On a floor robot's brush roller, two of these wipe fine dust off hard floors, which makes 200,000 a year. Each is held in a T slot of the roller's core, 4.6 mm wide between 5.8 and 7.6 mm from the axis, with a 2.2 mm neck out to 9 mm, and lies between two flanges 145 mm apart; the floor is 19 mm from the axis and the chamber's wall 20.5 mm. The roller turns at 1,300 rpm with 0.06 N m in normal work, and passes two fixed bars, each 2 mm wide, which cross its path 48.5 and 96.5 mm from the left flange and come as near as 11.5 mm to the axis.

A wiping edge has to touch the floor all along and bend without tiring, so the blade is TPE, injection moulded with its foot in one piece. The tip is at 19.3 mm: 0.3 mm of bend on the floor and 1.2 mm clear of the chamber.

It tapers from 2 mm at the core to 1 mm at the tip, which moves the sharpest bend from the root to the middle of the blade. If one blade takes the whole 0.06 N m, the tip sees 3.2 N. At the root that gives 30 N mm on a section modulus of 96 mm³, or 0.3 MPa.

The foot has 0.1 mm of play on each side, enough to slide it in from the end. At each bar a notch 4 mm wide goes down to 10.5 mm from the axis, so the blade passes with 1 mm to spare at the sides and below. Extrusion would suit the section, but the notches would need a second cut.

The model, in CadQuery:

```python
"""Roller blade."""

import cadquery as cq

BRISTLE_R = 19.8
BLADE_R = 19.3
BARS_X = (-16, 32)
CORE_X0 = -64.5
CORE_L = 145
CORE_R = 9
SLOT_FLOOR, SLOT_ROOF, SLOT_W, SLOT_NECK = 5.8, 7.6, 4.6, 2.2


def strip_foot(reach):
    head, neck = SLOT_W / 2 - 0.1, SLOT_NECK / 2 - 0.1
    side = [(SLOT_FLOOR, head), (SLOT_ROOF - 0.1, head), (SLOT_ROOF - 0.1, neck), (CORE_R + 0.5, neck), (reach, 0.5)]
    return [*side, *[(r, -v) for r, v in reversed(side)]]


blade = (
    cq.Workplane("XY", origin=(0, 0, 0.1))
    .polyline(strip_foot(BLADE_R))
    .close()
    .extrude(CORE_L - 0.2)
)

notch_r0 = CORE_R + 1.5
notches = (
    cq.Workplane("XZ")
    .pushPoints([((notch_r0 + BRISTLE_R) / 2, x - CORE_X0) for x in BARS_X])
    .rect(BRISTLE_R - notch_r0, 4)
    .extrude(3, both=True)
)

result = blade.cut(notches)
```
